Trim weight is wanted low at the back of a 950 kg vehicle: at least 30 kg in all, shared equally between both sides, removable in steps, and no piece heavier than 10 kg. On each side it sits against the outer face of an upright steel keel, 20 mm thick, which has two M12 threads 120 and 270 mm above the floor, both 240 mm behind the wheel axle. Free room there runs from 45 to 344 mm above the floor, from 150 to 330 mm behind the axle, and 80 mm out from the keel. The vehicle brakes and turns gently, at up to 0.3 m/s. We build 60 vehicles a year.

Steel plate is dense enough here, and a laser cuts it without tooling. I split each side's weight into three equal plates, so that the balance can be trimmed in steps and one person can lift each piece.

A plate is 140 x 265 x 20 mm, which gives 0.734 dm³ x 7.85 = 5.8 kg. Six make 35 kg. Three plates stand 60 mm out from the keel, inside the 80 allowed, and their lower edge stays 60 mm above the floor.

Two 13.5 mm holes, 150 mm apart, match the keel's threads. One pair of M12 x 80 screws passes the whole stack and still has the keel's full 20 mm to grip. When plates are left out, the screws must be shorter too: M12 x 60 for two plates on a side, M12 x 40 for one. An M12 x 80 is threaded only over its last 36 mm, and its 44 mm of plain shank would jam in the keel before it clamped 40 mm of plates. Corners are rounded to 12 mm for handling, and the plates are powder-coated against damp floors.

The model, in OpenSCAD:

```openscad
// Ballast plate. x runs to the rear, with the wheel axle at x = 1570; y is the height over the floor, and z the thickness.

$fn = 96;

CLEAR_12 = 13.5;
PLATE = 20;
BALLAST_BOLTS = [[1810, 120], [1810, 270]];

eps = 0.01;

module oblong(u0, u1, v0, v1, radius) {
    translate([u0 + radius, v0 + radius])
        offset(r = radius)
            square([u1 - u0 - 2 * radius, v1 - v0 - 2 * radius]);
}

module holes(points, d, depth) {
    for (p = points)
        translate([p[0], p[1], -eps])
            cylinder(d = d, h = depth + 2 * eps);
}

difference() {
    linear_extrude(PLATE)
        oblong(1740, 1880, 60, 325, 12);
    holes(BALLAST_BOLTS, CLEAR_12, PLATE);
}
```
